A robot's cable harness runs through hollow joints. Bought P-clips hold it, at the joints in the middle of the hole, and this part carries one clip.

Datum: a point on the machined seat, z upward from it.
- Seat: round, 52 mm across, centred at (30, 13), with M6 threads at (20, 17) and (40, 17).
- Clip: lies flat on an upright face at y = 0, facing -y. Its M6 screw is at x = 0, z = 20, with a nut behind.
- Cable sleeve: its collar, 75 mm across and 3 mm high, is centred at (-26.5, -16.5). Nothing may touch it.
- Load: a fitter's pull of 100 N along the harness, which runs along z through the collar's middle.
- Dry, purged air with traces of grease.
- 2,800 a year.

The clip's screw sits above the sleeve's collar while the threads lie beside it, so the part has to reach over an edge. An angle with an overhanging ear does that with one bend.

It is laser-cut from 3 mm galvanised sheet, which needs no paint. The foot is 40 x 26 mm; its half diagonal of 23.9 mm stays inside the seat's 26 mm radius. It starts at x = 10, 2.5 mm clear of the collar. The upright is 30 mm high and runs on to x = -10 as an ear. Below z = 10 the ear is cut away, 7 mm clear of the collar's top.

The pull acts 16.5 mm in front of the upright, so 16.5 + 17 = 33.5 mm from the foot's screws. Between their holes the foot sees 100 × 33.5 / (26.8 × 3² / 6) = 83 MPa on average, or 96 MPa with the robot's larger clips, which hold the harness 5 mm further out. It sees more at the screw nearer the ear, since the harness also lies to that side, so a pull test must confirm the 3 mm. All three holes are 6.6 mm. The bend has a 3 mm inner radius, equal to the sheet, so the zinc doesn't crack.

CAD program (CadQuery, mm):

```python
"""Harness support."""

import cadquery as cq

CLEARANCE = {3: 3.4, 4: 4.5, 5: 5.5, 6: 6.6, 8: 9, 10: 11, 12: 13.5, 20: 22}

SUPPORT_T, SUPPORT_FOOT, SUPPORT_HEIGHT, SUPPORT_SPAN, SUPPORT_EAR = 3, 26, 30, (10, 50), 10
SUPPORT_SCREWS = [(20, 17), (40, 17)]
CLIP_SCREW_Z = SUPPORT_HEIGHT - SUPPORT_EAR


def make_harness_support():
    (start, end), t = SUPPORT_SPAN, SUPPORT_T
    middle = (end - SUPPORT_EAR) / 2
    angle = (
        cq.Workplane("YZ", origin=(-SUPPORT_EAR, 0, 0))
        .polyline([(0, 0), (SUPPORT_FOOT, 0), (SUPPORT_FOOT, t), (t, t), (t, SUPPORT_HEIGHT), (0, SUPPORT_HEIGHT)])
        .close()
        .extrude(end + SUPPORT_EAR)
    )
    for corner, radius in ((t, t), (0, 2 * t)):
        angle = angle.edges(cq.selectors.NearestToPointSelector((middle, corner, corner))).fillet(radius)

    below_ear = (
        cq.Workplane("XY")
        .box(start + SUPPORT_EAR, 4 * SUPPORT_FOOT, 2 * (CLIP_SCREW_Z - SUPPORT_EAR))
        .translate(((start - SUPPORT_EAR) / 2, 0, 0))
    )
    foot_holes = cq.Workplane("XY").pushPoints(SUPPORT_SCREWS).circle(CLEARANCE[6] / 2).extrude(t)
    clip_hole = cq.Workplane("XZ").center(0, CLIP_SCREW_Z).circle(CLEARANCE[6] / 2).extrude(-t)
    return angle.cut(below_ear).cut(foot_holes).cut(clip_hole)


result = make_harness_support()
```
